A toy scorpion breathes mist through its mouth, between two fangs. This piece is the nozzle and the fangs together, and it is screwed to the face from behind. Take the nozzle's axis and the floor of the face's round pocket as datum. The pocket is 16.2 mm across at its floor, where mist and stray drops arrive through a 5 mm hole with a narrow slot below it. The face's skin stands up to 3.5 mm forward of the datum. Two 2.3 mm tapping screws come through 15.8 mm to each side of the axis; their pockets are 5 mm across, end 5.2 mm behind the datum, and the screws reach 7.4 mm forward from there. The floor lies 22 mm below the axis, and 3 mm must stay free above it. The same screws hold the water tank against the back of the face and keep the mist disc's seals squeezed, so the screw bosses bear that steady pull. All other loads are only those of handling. Yearly need: 100,000.

Nozzle, fangs and screw bosses can be one ABS moulding, because all of them can be drawn along the nozzle's axis. The mould parts at the back of the bar that joins the fangs, 3.8 mm forward of the datum, just clear of the face.

The nozzle is 16 mm outside and stands 9.7 mm forward. Its bore widens from 10.2 to 10.6 mm toward the front and then flares, so its lower side falls outward and drops run out instead of back to the mist hole.

The fangs end 17.5 mm below the axis, which leaves 4.5 mm to the floor. They are 4.3 mm thick with steeply sloped sides, and a hollow 1.2 mm deep in the front takes out some of that thickness. A raised pad behind the bar ties each fang to its screw boss, so a pull on a fang goes straight into the screw.

The model, in FreeCAD:

```python
"""Mouth. The nozzle's axis lies at x = 0, z = 22, and the floor of the face's pocket at y = -61.8. Forward is -y, and the toy stands on z = 0."""

import math
import FreeCAD as App
import Part
from FreeCAD import Vector

THIN = 1.4
PIN_DRAFT = 0.6  # degrees: on ribs, bosses and bores
PILOT_D = 1.84
BOSS_D = 4.6
MOUTH_Z, NOZZLE_Y, NOZZLE_D, NOZZLE_BORE = 22, -71.5, 16, 10.6
JAW_Y, JAW_SEAM_Z = -65.6, 23  # back of the bar that carries the fangs, and the line along its front
NOZZLE_STEP, NOZZLE_STEP_Y = 0.5, -68.8  # from the nozzle's collar to its lip
FANG = [(22.4, 27.8), (25, 27.8), (28.4, 17), (24.6, 4.5), (22.2, 4.5), (17.6, 16.5)]  # x, z
FANG_HOLLOW = [(23.6, 25), (26.2, 17), (23.4, 8), (20, 16.6)]
DISC_Y = -58.8
SEAL_T = 1.9
SEAL_SQUEEZE = 0.3
TANK_FRONT = -55.2
MOUTH_SCREW_X = 15.8


def slope(degrees):
    return math.tan(math.radians(degrees))


def flipped(points):
    return [(-x, z) for x, z in points]


def both(half):
    """A whole outline from its +x half."""
    return list(half) + flipped([p for p in half[::-1] if p[0]])


def level(outline, y):
    return [Vector(x, y, z) for x, z in outline]


def grown(outline, by):
    """A polygon with each side moved outward."""
    points = [Vector(p[0], p[1], 0) for p in outline]
    sides = list(zip(points, points[1:] + points[:1]))
    sense = math.copysign(1, sum(a.cross(b).z for a, b in sides))
    normals = [(b - a).normalize().cross(Vector(0, 0, sense)) for a, b in sides]
    moved = [p + (m + n) * (by / (1 + m.dot(n))) for p, m, n in zip(points, normals[-1:] + normals, normals)]
    return [(p.x, p.y) for p in moved]


def faceted(low, high):
    """A solid with flat facets between two polygons."""
    faces = [Part.Face(Part.makePolygon(ring + ring[:1])) for ring in (low, high)]
    for a, b, c, d in zip(low, low[1:] + low[:1], high[1:] + high[:1], high):
        faces.append(Part.Face(Part.makePolygon([a, b, c, d, a])))
    return Part.makeSolid(Part.makeShell(faces))


def turned(profile, x=0, z=MOUTH_Z):
    """A profile of (radius, y) revolved about an axis along y."""
    points = [Vector(x + r, y, z) for r, y in profile]
    face = Part.Face(Part.makePolygon(points + points[:1]))
    return face.revolve(Vector(x, 0, z), Vector(0, 1, 0), 360)


def post(d, y0, y1, x, draft=PIN_DRAFT):
    """A drafted boss or core pin: d across at y0, and narrower toward y1."""
    return turned([(0, y0), (d / 2, y0), (d / 2 - abs(y1 - y0) * slope(draft), y1), (0, y1)], x)


def bore(d, y0, y1, x, lead=0.3, draft=0.0):
    """A hole or seat, with a lead-in at its mouth y0."""
    way = math.copysign(1, y1 - y0)
    return turned([(0, y0), (d / 2 + lead, y0), (d / 2, y0 + way * lead), (d / 2 - abs(y1 - y0) * slope(draft), y1), (0, y1)], x)


def recess(outline, y, deep, bevel, sink):
    """The tool for a bevelled recess, deep into +y from the surface at y."""
    return faceted(level(grown(outline, sink / slope(bevel)), y - sink), level(grown(outline, -deep / slope(bevel)), y + deep))


def groove(x0, x1, y, z, wide=1.2, deep=0.45):
    """The tool for a panel line from x0 to x1."""
    return faceted(*[[Vector(x + end, y - deep, z - wide), Vector(x - end, y + deep, z), Vector(x + end, y - deep, z + wide)] for x, end in ((x0, -wide / 2), (x1, wide / 2))])


def with_mirror(*shapes):
    return [*shapes, *(shape.mirror(Vector(0, 0, 0), Vector(1, 0, 0)) for shape in shapes)]


def forward(outline, y0, y1, draft):
    """A front outline of (x, z), extruded from y0 and narrowing toward y1."""
    return faceted(level(outline, y0), level(grown(outline, -abs(y1 - y0) * slope(draft)), y1))


def pilot(x, mouth, end):
    return bore(PILOT_D, mouth, end, x, draft=PIN_DRAFT)


def nozzle_bore():
    rear = DISC_Y - SEAL_T + SEAL_SQUEEZE - THIN
    return turned([(0, NOZZLE_Y - 1), (NOZZLE_BORE / 2 + 1.2, NOZZLE_Y - 1), (NOZZLE_BORE / 2 + 1.1, NOZZLE_Y), (NOZZLE_BORE / 2, NOZZLE_Y + 1.4), (NOZZLE_BORE / 2 - 0.2, rear), (0, rear)])


def make_mouth():
    r, rear = NOZZLE_D / 2, DISC_Y - SEAL_T + SEAL_SQUEEZE - THIN
    mouth = turned([(0, NOZZLE_Y), (r - 1, NOZZLE_Y), (r - NOZZLE_STEP - 0.1, NOZZLE_Y + 0.5), (r - NOZZLE_STEP, NOZZLE_STEP_Y), (r - 0.1, NOZZLE_STEP_Y + 0.2), (r, JAW_Y), (r - 0.1, rear), (0, rear)])
    mouth = mouth.fuse(forward(both([(6, 16.4), (14, 18.8), (22, 18.2), (22, 24), (14, 25.4), (6, 27)]), JAW_Y, JAW_Y - 1.8, 20)).removeSplitter()
    mouth = mouth.cut(with_mirror(groove(r + 1.6, 17, JAW_Y - 1.8, JAW_SEAM_Z, 0.9)))
    mouth = mouth.fuse(with_mirror(forward(FANG, JAW_Y, JAW_Y - 3, 16), forward(FANG, JAW_Y, JAW_Y + 1.3, 16))).removeSplitter()
    mouth = mouth.fuse(with_mirror(forward([(14.4, 19), (21.6, 18.4), (21.6, 23.9), (14.4, 25.1)], JAW_Y, JAW_Y + 1.2, 16))).removeSplitter()  # ties each fang to its boss
    mouth = mouth.cut(with_mirror(recess(FANG_HOLLOW, JAW_Y - 3, 1.2, 62, 0.3)))
    mouth = mouth.fuse(with_mirror(post(BOSS_D + 0.2, JAW_Y, TANK_FRONT - THIN, MOUTH_SCREW_X))).removeSplitter()
    mouth = mouth.cut(with_mirror(pilot(MOUTH_SCREW_X, TANK_FRONT - THIN, JAW_Y)) + [nozzle_bore()])
    return mouth.removeSplitter()


result = make_mouth()
Part.show(result)
```
